On top of a field rover's mast, this piece carries a laser scanner that must see all round and two stereo cameras that look left and right. Measured from the mast's axis and the scanner's seat, the scanner has a 104 mm square foot with M4 screws from above on an 84 mm square; the mast's socket has a 70 mm flange with four M4 screws from below on a 56 mm circle, at 45 degrees to the rover's length; two aerials with M4 studs hang below, 44 mm ahead and behind; and each camera, 175 mm long, 33 mm deep and 30 mm high with M3 threads 36 mm apart underneath, is centred 86 mm to its side with its top no higher than the seat. People pull on it with 200 N fore and aft, it stands in rain, and three are made a year.

The cameras are 30 mm high and may not rise above the scanner's seat, so they need shelves 30 mm lower. A strip bent to a hat gives the seat and both shelves in one piece.

It is S235 steel, 4.76 mm thick and zinc-finished. At that thickness an M4 thread has more than six turns, so scanner, socket and aerials screw straight into the plate, with no nuts in the narrow space below. The cameras have their own threads and get 3.4 mm clearance holes.

The plate is 110 mm long. Between its bends the top is flat for about 106 mm, which just seats the 104 mm foot. The shelves reach 102 mm from the middle, and a camera clears the bend beside it by about 2 mm.

If someone pulls 200 N at one camera, each of the socket's four screws sees about 50 N plus 200 x 86 / (4 x 28) = 154 N, which is little for M4.

CAD program (CadQuery, mm):

```python
"""Head plate. The scanner stands on Z = 0, and a camera on the shelf at each side."""

import math
import cadquery as cq

PLATE_T = 4.76
CLEAR = {3: 3.4, 4: 4.5, 5: 5.5, 6: 6.6, 8: 9}  # clearance holes
SOCKET_PCD = 56
HEAD_L, HEAD_STEP, HEAD_DROP, SHELF = 110, 60, 30, 42
AERIAL_X = 44
SCANNER_PITCH = 84
CAMERA_Y = 86
CAMERA_PITCH = 36


def ring_of(pcd, angles):
    """Places on a bolt circle."""
    return [(pcd / 2 * math.cos(math.radians(a)), pcd / 2 * math.sin(math.radians(a))) for a in angles]


def grid_of(dx, dy, centre=(0, 0)):
    """The four corners of a rectangle."""
    return [(centre[0] + sx * dx / 2, centre[1] + sy * dy / 2) for sx in (-1, 1) for sy in (-1, 1)]


DIAGONALS = (45, 135, 225, 315)
SOCKET_BOLTS = ring_of(SOCKET_PCD, DIAGONALS)
SCANNER_BOLTS = grid_of(SCANNER_PITCH, SCANNER_PITCH)
CAMERA_BOLTS = grid_of(CAMERA_PITCH, 2 * CAMERA_Y)
AERIAL_HOLES = [(-AERIAL_X, 0), (AERIAL_X, 0)]

# upper and lower faces of the sheet, from the +Y shelf to the -Y shelf
UPPER = [(HEAD_STEP + SHELF, -HEAD_DROP), (HEAD_STEP + PLATE_T / 2, -HEAD_DROP), (HEAD_STEP + PLATE_T / 2, 0)]
UPPER += [(-y, z) for y, z in reversed(UPPER)]
LOWER = [
    (HEAD_STEP + SHELF, -HEAD_DROP - PLATE_T),
    (HEAD_STEP - PLATE_T / 2, -HEAD_DROP - PLATE_T),
    (HEAD_STEP - PLATE_T / 2, -PLATE_T),
]
LOWER += [(-y, z) for y, z in reversed(LOWER)]

plate = cq.Workplane("YZ").polyline(UPPER + LOWER[::-1]).close().extrude(HEAD_L / 2, both=True)

# bends: outside radius 2 * PLATE_T, inside radius PLATE_T
for radius, heights in (
    (2 * PLATE_T, (0, -HEAD_DROP - PLATE_T)),
    (PLATE_T, (-PLATE_T, -HEAD_DROP)),
):
    plate = (
        plate.edges("|X")
        .filter(
            lambda e: abs(e.Center().y) < HEAD_STEP + PLATE_T
            and min(abs(e.Center().z - z) for z in heights) < 0.01
        )
        .fillet(radius)
    )

result = (
    plate.copyWorkplane(cq.Workplane("XY"))
    .pushPoints(SOCKET_BOLTS + SCANNER_BOLTS + AERIAL_HOLES)
    .hole(4)
    .pushPoints(CAMERA_BOLTS)
    .hole(CLEAR[3])
)
```
